This panel permanently closes the front of a meat grinder's sheet housing and steadies the gear case behind it. The housing's section is 220 mm wide, upright to 175 mm, then slopes in to 104 mm at 280 mm height, with 3.2 mm outside radii at all six corners; the panel must end flush with it. On the middle, 233 mm above the underside, an 80 mm round collar passes through, and three M8 bolts with 16 mm washers pull the gear case against the panel's back at 49 mm radius, at 30°, 150° and 270° from the right-hand horizontal. A cook's push of 100 N acts 49 mm in front of the panel, meat juice runs down it, and it is wiped wet every day. Yearly need: 3,000.

A flat laser-cut blank of 1.2 mm stainless 304 is enough, because the gear case backs it up where the load comes in. It is TIG welded to the housing, so the seam has no gap to hold juice.

The outline follows the housing's section, with all six corners rounded to 3.2 mm. Left square, the two lower ones would stand (√2 - 1) x 3.2 = 1.3 mm past the housing's rounded foot. Its outer edge has a 0.7 mm bevel along the top, shoulders and sides, where the seam is welded and dressed. The bevel runs on round the lower corners and along the bottom, where it takes off the sharp edge.

The collar's opening is 80.8 mm, which leaves 0.4 mm all round. The gear case touches the panel only at its three bolt lugs, so through an open gap juice and wash water would run into the housing, where the mains wiring is. Once the bolts are tight, the gap is therefore filled all round with food-grade silicone sealant, wiped smooth. At the three washers the sealant also fills the 1 mm slot between washer and collar. Whoever takes the gear case out must cut the sealant and lay it anew. The bolt holes are 9 mm for M8. Between each of them and the opening a web of 49 - 4.5 - 40.4 = 4.1 mm remains. The 16 mm washers reach in to 41 mm radius, so they bear fully on sheet and stay clear of the collar.

CAD program (CadQuery, mm):

```python
"""Front panel."""

from math import cos, radians, sin
import cadquery as cq

WIDTH = 220
HEIGHT = 280
EAVE, TOP_WIDTH, AXIS_H = 175, 104, 233
SHEET, BEND_R, SEAM_BEVEL = 1.2, 2, 0.7
BOLT_R = 49
BOLT_ANGLES = (30, 150, 270)
BOLT_HOLE = 9
COLLAR_D = 80


def polar(radius, angle):
    return radius * cos(radians(angle)), radius * sin(radians(angle))


def gable():
    """The housing's cross section."""
    half = [(WIDTH / 2, 0), (WIDTH / 2, EAVE), (TOP_WIDTH / 2, HEIGHT)]
    points = half + [(-x, y) for x, y in reversed(half)]
    return cq.Workplane("XY").polyline(points).close()


def end_panel():
    """Outside face on z = 0; the welded seam is dressed to a bevel."""
    return (
        gable()
        .extrude(-SHEET)
        .edges("|Z")
        .fillet(BEND_R + SHEET)
        .faces(">Z")
        .edges()
        .chamfer(SEAM_BEVEL)
    )


result = (
    end_panel()
    .faces(">Z")
    .workplane(origin=(0, AXIS_H, 0))
    .hole(COLLAR_D + 0.8)  # the gap round the collar is filled with silicone sealant
    .pushPoints([polar(BOLT_R, a) for a in BOLT_ANGLES])
    .hole(BOLT_HOLE)
)
```
